Each of the three wrist joints of a robot arm is closed at the back by a cover, which makes 300 a year. It sits on a flat cast face with a 45 mm opening and room for 64 mm across, with three M2.5 threads, 6 mm deep, on a 52 mm circle. Under it, connectors and looped leads stand up to 6 mm above that face; a 1.5 mm foam gasket must be squeezed by a third, no more, and the outside is wiped down daily.

The gasket decides the underside. Three feet, 5 mm across and 1 mm high, stand on the metal through holes in the foam. Once they touch, the foam stays at 1 mm, a third less than its free thickness. The screws get only 0.1 N m, about 200 N each: that puts 15 MPa on a foot's 13 mm² and 22 MPa under a head. The usual torque for steel, at some 1500 N, would put 115 MPa on the foot and crush it, as printed PA12 bears less than 50 MPa.

The cover is 63 mm across. A 9 mm wide rim takes the screws and presses the foam, and a 45 mm hollow inside matches the opening. The hollow's ceiling is at least 8.5 mm above the cast face, so the leads keep 2.5 mm of air. The top is about 2 mm thick and slightly domed, so liquid runs off.

The M2.5 heads sit in 5.2 mm recesses. Above the heads these are still about 3 mm deep and hold liquid that a cloth misses, so a soft plug must be pressed into each. The screws bear on 3.5 mm of plastic plus the foot.

PA12 printed from powder needs no mould and forms feet, hollow and recesses in one go. Paint closes its rough surface for wiping.

The part in build123d (millimetres):

```python
"""Wrist lid. z = 0 is the rim's underside, on the foam; the cast face lies at z = -1, under the feet."""

import math
from types import SimpleNamespace as Sizes
from build123d import *

CLEAR = {2.5: 2.9, 3: 3.4, 4: 4.5, 5: 5.5, 6: 6.6, 8: 9}
LEAD = 0.5  # a bore's cut starts this far above its face
BOARD_T = 1.6
LID_H = 10
LID_GAP = 1
LID_FOOT = 5
CUP_WALL = 4
RING_SEAT = 4
READ_GAP = 1.5
TUBE_SEAT = 4.5
TUBE_PLAY = 1.2
RING_LIP = 1.3
EFFICIENCY = 0.7  # of a strain wave gear


def joint_sizes(**given):
    """A joint's sizes, with the stations along its axis: 0 is the housing's output face, +z leads to the lid."""
    s = Sizes(**given)
    s.cam_front, s.cam_rear, s.adapter_front = s.reducer_l - 10, s.reducer_l - 3, s.reducer_l - 1.5
    s.front_bearing = s.adapter_front + s.seal[1] + 0.5
    s.cup_front = s.reducer_l + s.adapter_t
    s.ring_front = s.cup_front + 3
    s.ring_rear = s.ring_front + s.ring_t
    s.stack_front = s.cup_front + s.winding + 3
    s.stack_rear = s.stack_front + s.stack
    s.rear_bearing = s.stack_rear + s.winding + 1
    s.boss, s.boss_rear = s.bearing[0] + 3.5, s.rear_bearing + s.bearing[1] + 1.2
    s.brake_front = s.rear_bearing + CUP_WALL
    s.brake_rear = s.brake_front + s.brake_t
    s.brake_seat = s.rear_bearing + s.brake_screw
    s.encoder_front = s.brake_rear + 0.5
    s.shaft_front, s.shaft_rear, s.nose = s.cam_front - 3, s.encoder_front + RING_SEAT, s.shaft - 2
    s.driver = s.shaft_rear + READ_GAP
    s.board_top = s.driver + BOARD_T
    s.output_ring = s.board_top + READ_GAP
    s.tube_rear = s.output_ring + TUBE_SEAT
    s.ring_top = s.tube_rear + TUBE_PLAY + RING_LIP
    s.lane = s.pole + 0.2  # from plug to plug in a socket
    s.rated = min(math.floor(s.motor_nm * s.ratio * EFFICIENCY), s.gear_mean)
    s.shaft_bore = s.liner = s.tube + 2  # the last is the hole for the output flange's grommet
    s.lid = s.drum - 9
    s.lid_pcd, s.lid_bore = s.lid - 11, s.lid - 18
    return s


WRIST_SOCKET = Sizes(od=70, d=61, depth=9, m=3, n=6, screw=10, band=True)
SMALL = joint_sizes(name="Wrist", drum=72, length=81, wall=3.5, mouth=66, ring_t=7, socket=WRIST_SOCKET, web=5,
                    gear="flat unit 17", reducer_d=62, reducer_l=26.5, pcd=55, bolts=(6, 3, 35), bolt_seat=4.5, out_d=43, out_t=10.5,
                    out_pcd=24, out_bolts=(8, 3, 10), pilot=16,
                    adapter_t=3, cup=47, motor=43, air_gap=30, rotor_bore=21, stack=13, winding=3, shaft=15, bearing=(24, 5),
                    bearing_no=6802, seal=(21, 3),
                    brake=40, brake_t=9, brake_pcd=34, brake_screw=10, encoder=27, tube=8, board=40, pole=3.2, port_l=13, port_r=14.8,
                    motor_nm=0.22, brake_nm=0.3, ratio=100, gear_nm=16, gear_mean=27, peak=28, amps=5,
                    supply="side-entry sockets with 1.5 mm contacts for 10 A", grams=(280, 120, 50, 80, 28, 55, 25))
UP, DOWN = (Align.CENTER, Align.CENTER, Align.MIN), (Align.CENTER, Align.CENTER, Align.MAX)
CUT = Mode.SUBTRACT


def polar(d, n, z=0, start=0, down=False):
    return [Rot(0, 0, start + 360 * k / n) * Pos(d / 2, 0, z) * Rot(180 * down, 0, 0) for k in range(n)]


def bored(d, depth):
    with Locations((0, 0, LEAD)):
        Cylinder(d / 2, depth + LEAD, align=DOWN, mode=CUT)


s = SMALL

with BuildPart() as cap:
    with BuildSketch(Plane.XZ) as half:
        with BuildLine():
            r = s.lid / 2
            Polyline((0, LID_H - 1.5), (s.lid_bore / 2, LID_H - 2.5), (s.lid_bore / 2, 0), (r, 0), (r, LID_H - 4.5), (r - 2.5, LID_H - 1))
            TangentArc((0, LID_H + 0.5), (r - 2.5, LID_H - 1), tangent=(1, 0))
            Line((0, LID_H + 0.5), (0, LID_H - 1.5))
        make_face()
    revolve(axis=Axis.Z)
    with PolarLocations(s.lid_pcd / 2, 3, 60):
        Cylinder(LID_FOOT / 2, LID_GAP, align=DOWN)
    with Locations(*polar(s.lid_pcd, 3, 3.5, 60)):
        bored(CLEAR[2.5], 3.5 + LID_GAP)
        Cylinder(2.6, LID_H, align=UP, mode=CUT)

result = cap.part
```
